- One fixed internal gear serves both planetary stages of an air motor. Rear end z = 0.
- Planets: 30 teeth, module 1, 20°, on a 25.5 mm radius, three a stage. First-stage faces span z = 6.4 to 21.4; second-stage faces span 35.4 to 63.4. Suns have 21 teeth.
- Each second-stage planet presses with 2.25 kN along the pitch circle.
- Around it: a stainless barrel, 92 mm bore, with a shoulder at z = 69.5. The gear must hold 330 N m there at 80 °C.
- Behind it: an aluminium body, 88 mm bore, whose end face at z = 4.5 presses with 12 kN.
- Both carriers, 75 mm across, enter from the rear.
- 300 a year.

Sun and planets fix the tooth count: 21 + 2 × 30 = 81. One row of teeth from 5 to 64.5 mm covers both stages, so one broaching cut serves both.

The planet load gives about 610 MPa on the flanks. 42CrMo4 tempered to 30 HRC stands some 700 MPa, so I turn and broach tube that is already hardened. A quench afterwards could warp this thin ring. The outside seats are ground true to the teeth.

The main diameter is 92.1 mm, a 0.10 mm shrink fit. Stainless grows more than this steel, about 0.03 mm more at 80 °C, so the grip must start high.

At the rear a 4.5 mm skirt, 87.94 mm across, centres the body, and the step beside it takes the 12 kN. Reliefs of 84 mm at both ends clear the 83.5 mm tooth roots. The 79 mm tooth tips let the carriers pass.

CAD program (build123d, mm):

```python
"""Ring gear."""

from math import acos, atan2, cos, degrees, pi, radians, sin, tan
from build123d import *

SLEEVE_Z = 53
SLEEVE_L = 116
BLACK_GAP = 3.2
RING_H = 8.6
EDGE, LEAD_IN = 0.3, 0.5
PILOT_PLAY = 0.06
RING_PRESS = 0.1
BODY_Z = 41
BODY_BORE = 88
BODY_FLOOR = 15
JOINT_L = 11
REAR_PLATE_T = 18
PLATE_WALL = 3.5
CYLINDER_L = 90
ROTOR_BEARING = (17, 40, 12)
WAVE_SPRING = (33.5, 39.6, 2)
ROTOR_SEAL = (20, 35, 6)
SEAL_CLIP, SEAL_CLIP_EDGE = (37, 1.6, 1.5, -3.4), 0.9  # a DIN 472 circlip behind the gear; its groove's width and edge help to fix where the gear's rear end lies
MODULE = 1
PRESSURE_ANGLE = 20
RING_TEETH = 81
BACKLASH = 0.05
RING_GEAR_D, RING_GEAR_L, RING_GEAR_RELIEF_D, RING_GEAR_RELIEF, SKIRT_ROUND, SKIRT_GAP = 92, 69.5, 84, 5, 0.6, 0.5


def polar(r, angle):
    return r * cos(radians(angle)), r * sin(radians(angle))


RING_Z = SLEEVE_Z + SLEEVE_L + BLACK_GAP
HOUSING_Z = RING_Z + RING_H + BLACK_GAP
REAR_PLATE_Z = BODY_Z + BODY_FLOOR
CYLINDER_Z = REAR_PLATE_Z + REAR_PLATE_T
ROTOR_SEAL_Z = CYLINDER_Z + CYLINDER_L + PLATE_WALL
SEAL_CLIP_Z = ROTOR_SEAL_Z + ROTOR_SEAL[2]
WAVE_SPRING_Z = SEAL_CLIP_Z + SEAL_CLIP[1] + SEAL_CLIP_EDGE
FRONT_BEARING_Z = WAVE_SPRING_Z + WAVE_SPRING[2]
GEAR_FLOOR_Z = FRONT_BEARING_Z + ROTOR_BEARING[2]
RING_GEAR_Z = GEAR_FLOOR_Z + SKIRT_GAP
SKIRT_L, RING_GEAR_BORE = HOUSING_Z + JOINT_L - RING_GEAR_Z, MODULE * (RING_TEETH - 2)


def contour(*corners):
    """A turned contour through corners (diameter, z), (diameter, z, "C", chamfer) or (diameter, z, "R", fillet).
    It gives points (radius, z, arc); arc is the radius that leads there, positive anticlockwise, 0 for a line."""
    spots, points = [Vector(c[0] / 2, c[1]) for c in corners], []
    for k, (corner, spot) in enumerate(zip(corners, spots)):
        if len(corner) == 2:
            points.append((spot.X, spot.Y, 0))
            continue
        come, go = (spot - spots[k - 1]).normalized(), (spots[(k + 1) % len(spots)] - spot).normalized()
        turn, size = atan2(come.cross(go).Z, come.dot(go)), corner[3]
        back, arc = (size, 0) if corner[2] == "C" else (size * tan(abs(turn) / 2), size * turn / abs(turn))
        start, end = spot - come * back, spot + go * back
        points += [(start.X, start.Y, 0), (end.X, end.Y, arc)]
    return points


BROKEN, LED = ("C", EDGE), ("C", LEAD_IN)
RING_GEAR_SECTION = contour(
    (RING_GEAR_RELIEF_D, 0), (BODY_BORE - PILOT_PLAY, 0, *BROKEN), (BODY_BORE - PILOT_PLAY, SKIRT_L, "R", SKIRT_ROUND), (RING_GEAR_D + RING_PRESS, SKIRT_L, *BROKEN),
    (RING_GEAR_D + RING_PRESS, RING_GEAR_L, *LED), (RING_GEAR_RELIEF_D, RING_GEAR_L), (RING_GEAR_RELIEF_D, RING_GEAR_L - RING_GEAR_RELIEF),
    (RING_GEAR_BORE, RING_GEAR_L - RING_GEAR_RELIEF), (RING_GEAR_BORE, RING_GEAR_RELIEF, *LED), (RING_GEAR_RELIEF_D, RING_GEAR_RELIEF))


def half_section(points):
    with BuildSketch(Plane.XZ, mode=Mode.PRIVATE) as sketch:
        with BuildLine():
            for (r0, z0, _), (r1, z1, arc) in zip(points, points[1:] + points[:1]):
                if arc:
                    RadiusArc((r0, z0), (r1, z1), -arc)
                else:
                    Line((r0, z0), (r1, z1))
        make_face()
    return sketch.sketch


def teeth(module, count, play, bore=None, stub_d=None):
    """Involute teeth, one of them on +x. With bore, the opening of an internal gear or spline whose tips stand on that diameter."""
    pitch_r, pressure = module * count / 2, radians(PRESSURE_ANGLE)
    base_r, low, high = pitch_r * cos(pressure), bore / 2 if bore else pitch_r - module, stub_d / 2 if stub_d else pitch_r + module
    crest = high + module / 4 if bore and not stub_d else high
    root = low if bore else low - module / 4
    thickness = pi * module / 2 + (play if bore else -play)

    def half_angle(r):
        roll = acos(min(base_r / r, 1))
        return degrees(thickness / 2 / pitch_r + tan(pressure) - pressure - tan(roll) + roll)

    start = max(base_r, low)
    radii = [start + (high - start) * share for share in (0, 0.12, 0.35, 0.65, 1)]
    step, foot = 360 / count, half_angle(low)
    with BuildSketch(mode=Mode.PRIVATE) as sketch:
        with BuildLine(mode=Mode.PRIVATE) as tooth:
            for side in (-1, 1):
                Spline(*[polar(r, side * half_angle(r)) for r in radii])
                if start > low:
                    Line(polar(low, side * foot), polar(start, side * foot))
            ThreePointArc(polar(high, -half_angle(high)), (crest, 0), polar(high, half_angle(high)))
            ThreePointArc(polar(low, foot), polar(root, step / 2), polar(low, step - foot))
        add(Face(Wire([edge.rotate(Axis.Z, k * step) for k in range(count) for edge in tooth.edges()])))
    return sketch.sketch


def ring_teeth():
    return teeth(MODULE, RING_TEETH, BACKLASH, RING_GEAR_BORE)


with BuildPart() as gear:
    revolve(half_section(RING_GEAR_SECTION))
    extrude(ring_teeth(), RING_GEAR_L, mode=Mode.SUBTRACT)

result = gear.part
```
